A vacuum door of under 1 kg turns on two 4 mm hardened pins, one at the top and one at the bottom, which reach 5 mm into its ends. Someone pushing the open door against its stop puts 77 N on each pin. When vacuum comes on, the door must move 0.4 mm square to its seal, so that the pins take none of the 1.1 kN. Along the door's width it should not rattle. Design the bearing between pin and door. The door's end has a pocket 10 mm along its width, 7 mm across its thickness, R3 and 6 mm deep. The pin stands in the pocket's middle when the door is halfway through its float. The fixed arm is 1 mm from the door's end. No lubricant; 120 a year.

The door needs a bearing that is close one way and loose the other. I mill it from acetal, which runs dry on a hard pin.

The bore is a slot: 4.1 mm along the door's width and 4.5 mm square to the seal, which gives the 0.4 mm float. A round bush could turn and take the slot with it. This shank is oblong like its pocket and 0.06 mm larger, so it presses in and stays square. It is 5.5 mm long in a 6 mm pocket, with a 0.3 mm chamfer to start it.

A 12 x 9 mm flange, 0.75 mm thick, carries the door on the lower arm and leaves 0.25 mm of each 1 mm gap as end play.

The push against the stop is the hard case: 77 N on 5 x 4 mm of bore is 4 MPa, which acetal bears easily.

The part in CadQuery (millimetres):

```python
"""Hinge bush. Its oblong shank keeps the slotted bore square to the seal, and the hinge arm keeps it in."""

import cadquery as cq

DOOR_FLOAT = 0.4  # play of hinge and latch: the knob squeezes the door's ring by 0.4, and vacuum draws the door on to the metal
BUSH = (10, 7, 3)
BUSH_L = 5.5
BUSH_PRESS = 0.06
BUSH_BORE = 4.1
BUSH_RIM, BUSH_FLANGE_T, BUSH_LEAD = 1, 0.75, 0.3


def slab(size, thickness):
    """A rounded rectangle (width, height, radius), raised along the z axis."""
    width, height, radius = size
    return cq.Workplane("XY").rect(width, height).extrude(thickness).edges("|Z").fillet(radius)


def grown(size, by):
    return size[0] + 2 * by, size[1] + 2 * by, size[2] + by


bush = slab(grown(BUSH, BUSH_PRESS / 2), -BUSH_L).faces("<Z").edges().chamfer(BUSH_LEAD)
bush = bush.union(slab(grown(BUSH, BUSH_RIM), BUSH_FLANGE_T))
bush = (
    bush.faces(">Z")
    .workplane(origin=(0, 0, 0))
    .slot2D(DOOR_FLOAT + BUSH_BORE, BUSH_BORE, 90)
    .cutThruAll()
)

result = bush
```
